This slide carries the tail stop and fine feed of a drill sharpening jig. Datum A is the axis of the 8 mm square steel bar it runs on.

- An M6 thumb screw from the far side locks it to the bar with 290 N.
- The feed screw, M6, lies 20.5 mm above A and must slide without turning. It has a flat on the far side, 2.2 mm from its axis.
- Its nut is a finger wheel, 23.4 mm across and 9.4 mm long, including an 8 × 0.8 mm pilot at the front. It must be trapped endways, with 1.3 mm between hub and bracket for a wave washer.
- An identical wheel tightens against the rear, pilot first.
- The screw carries a 17 mm square stop plate, corner down. Guide it until it enters the jig's 90° V, whose bottom is 8 mm above A.
- Push on the stop: 40 N backward.
- 20,000 a year.

Ears, V and hollow underside suit a zinc die casting, cored from below to 1.5 mm walls. Between the wheel's gap and the side pockets the wall thins to 1.2 mm, which zinc still fills. The square passage must fit the bar closely, so it is broached to 8.2 mm after casting.

Two ears, 9.9 mm apart at the screw's axis, trap the wheel and its washer. The rear one has a D-shaped hole whose flat lies 2.3 mm from the axis, 0.1 mm clear of the screw's, which stops it turning. A shallow 8.4 mm counterbore behind takes the second wheel's pilot, so its hub bears on the ear.

In front, a ledge carries 26 mm of V in line with the jig's own. The stop plate has about 0.3 mm of clearance there, and a chamfer leads it back in. The far side keeps a solid boss with about 8.6 mm of M6 thread. The locking grip is 2 × 0.15 × 290 = 87 N, twice the push.

CAD program (FreeCAD, mm):

```python
"""Slide bracket."""

from math import radians, sin, tan

import FreeCAD as App
import Part
from FreeCAD import Vector

DRAFT = 1
WALL = 1.5  # of the cored castings
BAR = 8
BAR_Z = 19.7
VEE_Z = 27.7
SLIDE_L = 26.4
SLIDE_W = 26
SLIDE_LOW = -7.7
SLIDE_TOP = 15
LEDGE_END, LEDGE_W, LEDGE_LOW, LEDGE_TOP, BAR_PLAY = 46.5, 23, 6.2, 18.2, 0.2
LEDGE_LEAD = 0.8  # leads the stop plate back into the V
FEED_Z, EAR_R, REAR_EAR, FRONT_EAR, EAR_HOLE = 20.5, 7, 6.2, 4.4, 6.2
WHEEL_D = 23.4
WHEEL_W = 7.6
WHEEL_HUB = 1
WASHER_GAP = 1.3
PILOT_L = 0.8
PILOT_HOLE = 8.4
FLAT_AT = 2.2
FLAT_PLAY = 0.1
GAP_END = REAR_EAR + WHEEL_W + WHEEL_HUB + WASHER_GAP


def outline(*corners):
    """A wire from corners (x, y) or (x, y, radius), listed anticlockwise."""
    points = [Vector(c[0], c[1], 0) for c in corners]
    curves, ends = [], []
    for i, corner in enumerate(corners):
        point = start = end = points[i]
        arc = None
        if len(corner) == 3:
            radius = corner[2]
            back = (points[i - 1] - point).normalize()
            ahead = (points[(i + 1) % len(points)] - point).normalize()
            half = back.getAngle(ahead) / 2
            start = point + back * (radius / tan(half))
            end = point + ahead * (radius / tan(half))
            middle = point + (back + ahead).normalize() * (radius / sin(half) - radius)
            arc = Part.Arc(start, middle, end)
        if ends:
            curves.append(Part.LineSegment(ends[-1], start))
        if arc:
            curves.append(arc)
        ends += [start, end]
    curves.append(Part.LineSegment(ends[-1], ends[0]))
    return Part.Wire([c.toShape() for c in curves])


def both_sides(*corners):
    """The corners of a symmetric outline from those of its right half."""
    return [*corners, *[(-c[0], *c[1:]) for c in reversed(corners) if c[0]]]


def along_x(start, length, *corners):
    """A prism along x, from the right half of its symmetric outline in y and z."""
    wire = outline(*both_sides(*corners))
    # A third of a turn about the diagonal takes x to y, y to z and z to x
    wire.Placement = App.Placement(Vector(start, 0, 0), App.Rotation(Vector(1, 1, 1), 120))
    return Part.Face(wire).extrude(Vector(length, 0, 0))


def tapered(x, y, length, width, radius, start, end, inset):
    """A rounded block about (x, y) whose sides move in by inset between the heights start and end."""
    sections = []
    for z, i in ((start, 0), (end, inset)):
        right, back = length / 2 - i, width / 2 - i
        section = outline(*both_sides((right, -back, radius - i), (right, back, radius - i)))
        section.translate(Vector(x, y, z))
        sections.append(section)
    return Part.makeLoft(sections, True, True)


slope, vee, ear_end = tan(radians(DRAFT)), VEE_Z - BAR_Z, GAP_END + FRONT_EAR


def slab(start, end, lean):
    """What lies between two cross faces, which close upward by the draft times lean."""
    low, high = lean * slope * FEED_Z, lean * slope * 20
    corners = [(start - low, 0), (end + low, 0), (end - high, FEED_Z + 20), (start + high, FEED_Z + 20)]
    points = [Vector(x, -SLIDE_W, z) for x, z in corners]
    return Part.Face(Part.makePolygon(points + points[:1])).extrude(Vector(0, 2 * SLIDE_W, 0))


def ledge_draft(height):
    """A block that narrows by the draft from SLIDE_TOP over a height, up or down."""
    narrowing = slope * abs(height)
    sections = []
    for z, i in ((SLIDE_TOP, 0), (SLIDE_TOP + height, narrowing)):
        right, back = LEDGE_END - i, SLIDE_W - i
        section = outline(*both_sides((right, -back), (right, back)))
        section.translate(Vector(0, 0, z))
        sections.append(section)
    return Part.makeLoft(sections, True, True)


ears = along_x(
    -1, ear_end + 2,
    (EAR_R + 4, SLIDE_TOP - 4), (EAR_R + 4, SLIDE_TOP - 1),
    (EAR_R + 0.3, SLIDE_TOP + 1, 3), (EAR_R, FEED_Z + EAR_R, EAR_R - 0.2),
).common(slab(0.15, ear_end, 1).cut(slab(REAR_EAR, GAP_END, -1)))
ears = ears.makeFillet(
    0.8, [e for e in ears.Edges if e.CenterOfMass.z > SLIDE_TOP - 1 and e.BoundBox.XLength < 1]
)
ears = ears.cut(Part.makeBox(2 * SLIDE_L, 2 * SLIDE_W, SLIDE_TOP, Vector(-SLIDE_L, -SLIDE_W, 0)))

ledge = along_x(
    ear_end - 1, LEDGE_END,
    (LEDGE_W / 2 - SLIDE_TOP + LEDGE_LOW, LEDGE_LOW, 1.5), (LEDGE_W / 2, SLIDE_TOP), (LEDGE_W / 2 - 0.15, LEDGE_TOP, 0.6),
).common(ledge_draft(SLIDE_TOP).fuse(ledge_draft(-SLIDE_TOP)))

slide = tapered(SLIDE_L / 2, 0, SLIDE_L, SLIDE_W, 1.8, SLIDE_TOP, SLIDE_LOW, slope * (SLIDE_TOP - SLIDE_LOW))
bottom = min(slide.Faces, key=lambda f: f.CenterOfMass.z)
slide = slide.makeFillet(1.2, bottom.Edges).fuse(ears).fuse(ledge)

# The V in which the stop plate lies, its lead-in, and the gap for the feed wheel
vee_cut = along_x(0, LEDGE_END + 1, (0, vee, 0.5), (20, vee + 20))
slide = slide.cut(vee_cut.common(slab(ear_end, LEDGE_END + 2, -1)))
lead_edges = [
    e for e in slide.Edges
    if e.CenterOfMass.x > LEDGE_END - 1
    and max(vee, abs(e.CenterOfMass.y) + 5) < e.CenterOfMass.z < LEDGE_TOP - 2
]
slide = slide.makeChamfer(LEDGE_LEAD, lead_edges)
wheel_cut = along_x(
    0, SLIDE_L,
    (WHEEL_D / 2 + 0.6, FEED_Z - WHEEL_D / 2 - 0.6, WHEEL_D / 2), (WHEEL_D / 2 + 1, FEED_Z + 15),
)
slide = slide.cut(wheel_cut.common(slab(REAR_EAR, GAP_END, -1))).removeSplitter()

# Cored from below, under and on both sides of the bar, leaving a boss for the slide screw
inner, outer = BAR / 2 + WALL, SLIDE_W / 2 - WALL - 0.4
roof = tan(radians(35))
below_roof = along_x(
    0, SLIDE_L,
    (SLIDE_W / 2, SLIDE_LOW - 1), (SLIDE_W / 2, vee - 0.5 + (SLIDE_W / 2 - inner) * roof), (0, vee - 0.5 - inner * roof),
)
for side, start, end in ((-1, 2, SLIDE_L - 2), (1, 2, SLIDE_L / 2 - 4.5), (1, SLIDE_L / 2 + 4.5, SLIDE_L - 2)):
    pocket = tapered(
        (start + end) / 2, side * (inner + outer) / 2, end - start, outer - inner, 1.5, SLIDE_LOW, SLIDE_TOP - WALL, 0.6
    )
    slide = slide.cut(pocket.common(below_roof))
slide = slide.cut(
    tapered(SLIDE_L / 2, 0, SLIDE_L - 4, BAR - 1, 1.5, SLIDE_LOW, SLIDE_LOW + 1.8, 1.8 * tan(radians(4 * DRAFT)))
)

# The rear ear's D-hole with room for the lock wheel's pilot
key_start, key_end = 0.3, REAR_EAR + 0.3
widening = REAR_EAR * tan(radians(2 * DRAFT))
flat = FLAT_AT + FLAT_PLAY
key_flat = Part.Face(
    Part.makePolygon([
        Vector(key_start, -EAR_HOLE, 0),
        Vector(key_end, -EAR_HOLE, 0),
        Vector(key_end, flat, 0),
        Vector(key_start, flat + widening, 0),
        Vector(key_start, -EAR_HOLE, 0),
    ])
).extrude(Vector(0, 0, 2 * FEED_Z))
key = Part.makeCone(
    EAR_HOLE / 2 + widening, EAR_HOLE / 2, key_end - key_start, Vector(key_start, 0, FEED_Z), Vector(1, 0, 0)
).common(key_flat)
pilot = Part.makeCone(
    PILOT_HOLE / 2 + 0.2, PILOT_HOLE / 2, PILOT_L + 0.3 + 1, Vector(-1, 0, FEED_Z), Vector(1, 0, 0)
)
slide = slide.cut(key).cut(pilot)

# The bar's passage, the front ear's hole and the slide screw's. Threads stand at their major diameter.
passage = BAR + BAR_PLAY
bar_passage = Part.makeBox(SLIDE_L, passage, passage, Vector(0, -passage / 2, -passage / 2))
ear_hole = Part.makeCylinder(EAR_HOLE / 2, FRONT_EAR + 2, Vector(GAP_END - 1, 0, FEED_Z), Vector(1, 0, 0))
screw_hole = Part.makeCylinder(6 / 2, 12, Vector(SLIDE_L / 2, SLIDE_W / 2, 0), Vector(0, -1, 0))
slide = slide.cut(bar_passage).cut(ear_hole).cut(screw_hole)

result = slide
Part.show(result)
```
